- End piece of an inflator's hose; it receives a tyre valve and carries the clip that holds it. 11 bar, proof 13.
- Datum: mouth at z 0, hose along +z, clip toward +x, mm.
- Tyre valve: 7.7 across.
- Rubber washer, z 6 to 12: 7.6 nose, then a 10.2 flange, 2.5 thick, held against the air.
- Depressor: disc 7.63 js7, pressed in from the mouth, z 12 to 16; air holes within 5.6.
- Latch: 0.8 thick, 10.5 wide, slides in at z 2, leaning 10° toward the hose as it goes outward; stops at x 0.8. It pulls toward the mouth with 51 N, 61 at proof.
- Clip lever: 2.5 pin at x 9.1, z 14; cheeks 10.8 apart; its plate, 4.2 beyond the pin, stops after 9°.
- Spring on the pin: 8 wide, 6 across, one leg on a flat at x 5.8.
- Hose: 6 bore; ferrule 16.5 long from z 21.5.
- 200,000 a year.

Ears on one side of a round, bored body suit a hot stamping in CW617N brass with a solid lug. Barb and bores are then turned, the ears milled, the slot sawn and the pivot drilled.

- **Mouth:** 7.85 mm, with a chamfer to lead the valve in.
- **Washer:** its flange springs into a 9.8 mm undercut behind a shoulder about 1 mm deep, which holds it against the air.
- **Depressor:** a 7.6 mm H7 bore gives the press fit, and the step to a 6 mm chamber stops the disc clear of its air holes.
- **Slot:** 0.9 mm wide, leaning 10°. Its front wall takes the 51 N, so the clip's pin doesn't.
- **Ears:** 1.1 mm thick and 8.2 mm apart, so the spring fits between them and the cheeks outside. Their rear corners stop the clip.
- **Barb:** three 6.8 mm teeth on a 6 mm root. The 4 mm airway leaves a 1 mm wall at the root.

CAD program (FreeCAD, mm):

```python
"""Chuck body."""

from math import radians, tan
import FreeCAD as App
import Part
from FreeCAD import Vector

DRILL_POINT = tan(radians(31))  # rise of a 118 degree point for each mm of radius
AIRWAY_D = 4
BARB_D, BARB_ROOT_D, BARB_PITCH, BARB_COUNT, BARB_NECK = 6.8, 6, 3.5, 3, 4
BARB_LAND, BARB_GAP, BARB_TIP_D = 0.5, 1, 5.6
BARB_L = BARB_NECK + BARB_COUNT * BARB_PITCH
CHUCK_D, CHUCK_L, CHUCK_TOP, RIM_D, RIM_L, RIM_CHAMFER = 12, 21.5, 5.8, 13, 1.5, 0.4
CORNER_D, CORNER_CHAMFER = 17, 0.8  # the top's corners are turned off at both ends
MOUTH_D, MOUTH_CHAMFER = 7.85, 0.8  # VG8 tyre valve, 7.7 over the thread
SLOT_Z, SLOT_W, SLOT_FLOOR = 2, 0.9, 0.8
SLOT_LEAN = 10  # the valve's pull draws the latch into the thread
EAR_GAP, EAR_T = 8.2, 1.1  # the clip's spring lies between the ears, on the flat top
EAR = [(CHUCK_TOP, 10), (11.6, 10), (13.65, 18), (13.65, 19), (CHUCK_TOP, 19)]  # x, z; the rear corner stops the clip
WASHER_Z = 6
WASHER_L = 6
FLANGE_T = 2.5
UNDERCUT_D = 9.8
DISC_D = 7.6
DISC_T = 4
PLENUM_D, PLENUM_END = 6, 17.5
CLIP_X = 9.1
CLIP_Z = 14
CLIP_HOLE = 2.7


def turned(points):
    """A round piece about Z, from the (diameter, z) corners of half its section."""
    corners = [Vector(d / 2, 0, z) for d, z in points]
    section = Part.Face(Part.makePolygon(corners + corners[:1]))
    return section.revolve(Vector(0, 0, 0), Vector(0, 0, 1), 360)


def barbs(z):
    """Corners of the hose barb, from its root at z to its tip."""
    backs = [z + BARB_NECK + n * BARB_PITCH for n in range(BARB_COUNT)]
    teeth = [c for s in backs for c in ((BARB_ROOT_D, s), (BARB_D, s), (BARB_D, s + BARB_LAND), (BARB_ROOT_D, s + BARB_PITCH - BARB_GAP))]
    return [(BARB_ROOT_D, z), *teeth[:-1], (BARB_TIP_D, z + BARB_L)]


DISC_Z = WASHER_Z + WASHER_L
FLANGE_Z = DISC_Z - FLANGE_T

flats = Part.makePolygon([
    Vector(0, -CHUCK_D / 2, RIM_L),
    Vector(CHUCK_TOP, -CHUCK_D / 2, RIM_L),
    Vector(CHUCK_TOP, CHUCK_D / 2, RIM_L),
    Vector(0, CHUCK_D / 2, RIM_L),
])
back = Part.Arc(Vector(0, CHUCK_D / 2, RIM_L), Vector(-CHUCK_D / 2, 0, RIM_L), Vector(0, -CHUCK_D / 2, RIM_L)).toShape()
chuck = Part.Face(Part.Wire([*flats.Edges, back])).extrude(Vector(0, 0, CHUCK_L - RIM_L))
chuck = chuck.common(
    turned([(0, RIM_L), (RIM_D, RIM_L), (CORNER_D, RIM_L + CORNER_CHAMFER), (CORNER_D, CHUCK_L - CORNER_CHAMFER), (RIM_D, CHUCK_L), (0, CHUCK_L)])
)

ear = Part.Face(Part.makePolygon([Vector(x, -EAR_GAP / 2, z) for x, z in EAR + EAR[:1]])).extrude(Vector(0, -EAR_T, 0))
ear = ear.cut(Part.makeCylinder(CLIP_HOLE / 2, EAR_T, Vector(CLIP_X, -EAR_GAP / 2, CLIP_Z), Vector(0, -1, 0)))
chuck = chuck.fuse(ear).fuse(ear.translated(Vector(0, EAR_GAP + EAR_T, 0)))

chuck = chuck.fuse(
    turned([(0, 0), (RIM_D - 2 * RIM_CHAMFER, 0), (RIM_D, RIM_CHAMFER), (RIM_D, RIM_L), (BARB_ROOT_D, RIM_L), *barbs(CHUCK_L), (0, CHUCK_L + BARB_L)])
)
chuck = chuck.cut(
    turned([(0, 0), (MOUTH_D + 2 * MOUTH_CHAMFER, 0), (MOUTH_D, MOUTH_CHAMFER), (MOUTH_D, FLANGE_Z), (UNDERCUT_D, FLANGE_Z), (UNDERCUT_D, DISC_Z), (DISC_D, DISC_Z),
            (DISC_D, DISC_Z + DISC_T), (PLENUM_D, DISC_Z + DISC_T), (PLENUM_D, PLENUM_END), (AIRWAY_D, PLENUM_END + (PLENUM_D - AIRWAY_D) / 2 * DRILL_POINT),
            (AIRWAY_D, CHUCK_L + BARB_L), (0, CHUCK_L + BARB_L)])
)

# the latch's slot
slot = Part.makeBox(CHUCK_D, RIM_D, SLOT_W, Vector(SLOT_FLOOR, -RIM_D / 2, 0))
slot.rotate(Vector(0, 0, 0), Vector(0, 1, 0), -SLOT_LEAN)
slot.translate(Vector(0, 0, SLOT_Z))

result = chuck.cut(slot).removeSplitter()
Part.show(result)
```
